The nose of a laser measuring head needs a shutter, turned by fingertip, that opens both beams, blocks the outgoing one, or lets out a 2 mm aiming beam while showing where the return beam lands. It turns midway between two 7 mm ports, 14 mm apart, in a 4 mm brass bore that runs from 0.8 mm ahead of the nose face to 4.5 mm behind it; the wall's inner face, 8 mm behind, can take thrust, nothing may reach deeper than 10.5 mm, and the head's top edge is 16 mm above the axis. A 3 mm steel ball, 11 mm from the axis and 45° below the outgoing port, presses forward with 6 N to hold each setting; 200 shutters a year will meet workshop dust and alcohol wipes.

One disc gives all three settings, a quarter turn apart. Two 8.5 mm openings clear the ports by 0.75 mm all round. At right angles to them lie two 7 mm targets, sunk 0.5 mm, one with a 2 mm hole through it. Turned one way, the hole narrows the outgoing beam and the plain target catches the return. Turned the other way, the plain target blocks the outgoing beam.

Disc and stem are turned from one piece of 6061, which keeps them square, and then drilled. Anodising slows the wear, though the ball will still rub a fine track. The 3.96 mm stem has 0.04 mm of play. Its groove takes a clip behind the wall, which carries the 6 N, and it ends 10.2 mm behind the nose face.

Four conical dimples, 2 mm wide, catch the ball. At the rim of the 29.5 mm disc it lets go at about 6 x tan 42° x 11 / 14.75 = 4 N plus friction, within reach of a fingertip.

CAD program (OpenSCAD, mm):

```openscad
// Shutter. z = 0 is the back of the disc, 1.1 mm ahead of the nose face; +z points forward, out of the nose.

$fn = 96;

BEAM_Y = 7;
CAP_WALL = 8;
SHUTTER_D = 29.5;
SHUTTER_T = 3.4;
SHUTTER_X = 1.1;
SHUTTER_EDGE = 1.2;
OPENING_D = 8.5;
TARGET_D = 7;
TARGET_SINK = 0.5;
PINHOLE_D = 2;  // narrow beam for aiming
STEM_D = 4;
STEM_L = 11.3;
STEM_GROOVE = 3.2;
STEM_CLIP_W = 0.7;
STEM_CLIP = SHUTTER_X + CAP_WALL - 0.05;
DIMPLE_D = 2;
DETENT_R = 11;
PLAY = 0.04;

eps = 0.01;

r = SHUTTER_D / 2;
stem = (STEM_D - PLAY) / 2;

module body() {
    rotate_extrude()
        polygon([
            [0, -STEM_L],
            [stem, -STEM_L],
            [stem, -STEM_CLIP - STEM_CLIP_W],
            [STEM_GROOVE / 2, -STEM_CLIP - STEM_CLIP_W],
            [STEM_GROOVE / 2, -STEM_CLIP],
            [stem, -STEM_CLIP],
            [stem, 0],
            [r, 0],
            [r, SHUTTER_T - SHUTTER_EDGE],
            [r - SHUTTER_EDGE, SHUTTER_T],
            [0, SHUTTER_T]
        ]);
}

module through_hole(d) {
    translate([0, 0, -eps])
        cylinder(d = d, h = SHUTTER_T + 2 * eps);
}

difference() {
    body();

    for (y = [-BEAM_Y, BEAM_Y])
        translate([0, y, 0])
            through_hole(OPENING_D);

    for (x = [-BEAM_Y, BEAM_Y])
        translate([x, 0, SHUTTER_T - TARGET_SINK])
            cylinder(d = TARGET_D, h = TARGET_SINK + eps);

    translate([BEAM_Y, 0, 0])
        through_hole(PINHOLE_D);

    for (a = [45 : 90 : 315])
        rotate([0, 0, a])
            translate([DETENT_R, 0, -eps])
                cylinder(r1 = DIMPLE_D / 2 + eps, r2 = 0, h = DIMPLE_D / 2 + eps);
}
```
